An operator's control box, 508 mm high, stands beside a transporter's side rail on two supports 410 mm apart, which this job covers. Heights are from the rail's top edge. The rail's outer face is upright and runs 304.8 mm down from there; the rail is a tube with corners rounded to 15.9 mm, so the face is flat only from -15.9 mm down. Each support ends under a 60 × 120 mm plate whose underside lies at +103.7 mm, and two 25.4 mm round tubes join the pair at -1.8 and -51.8 mm. Somebody may lean on the top of the box with 1 kN, outward, 616 mm above the rail. It is used indoors; two pieces are needed for this year's machine.

The leaning load decides the section: 1 kN × 632 mm, shared by two legs, bends each with 316 N m where the rail's flat face begins. Square tube of 50.8 × 3.2 mm takes that at about 38 MPa. Its flat side lies against the rail for welding and gives the round tubes a flat face to butt on.

The leg is sawn square from S355 tube, 185.5 mm long. About 104 mm stand above the rail's top edge and 82 mm reach below it, of which 66 mm lie against the flat face under the rounded corner. Two side welds of 66 mm with a 3 mm throat carry the bending, 332 N m at their middle, at about 76 MPa, and there is room for both round tubes. The plate on top closes the leg's upper end. No holes are needed, as everything here is welded.

CAD program (CadQuery, mm):

```python
"""Stand leg. It lies along X: its lower end, 81.8 below the rail's top edge, is at X = 0, and +X points up in use."""

import cadquery as cq

T3_8 = 9.53
SHELL_INSET = 5
CONTROL_AT = (1190, 1505, 895)
STAND = (50.8, 50.8, 3.175)
STAND_Z = 705

w, h, wall = STAND
length = CONTROL_AT[2] + SHELL_INSET - T3_8 - STAND_Z

bore = (
    cq.Workplane("YZ")
    .rect(w - 2 * wall, h - 2 * wall)
    .extrude(length)
    .edges("|X")
    .fillet(wall)
)

result = (
    cq.Workplane("YZ")
    .rect(w, h)
    .extrude(length)
    .edges("|X")
    .fillet(2 * wall)
    .cut(bore)
)
```
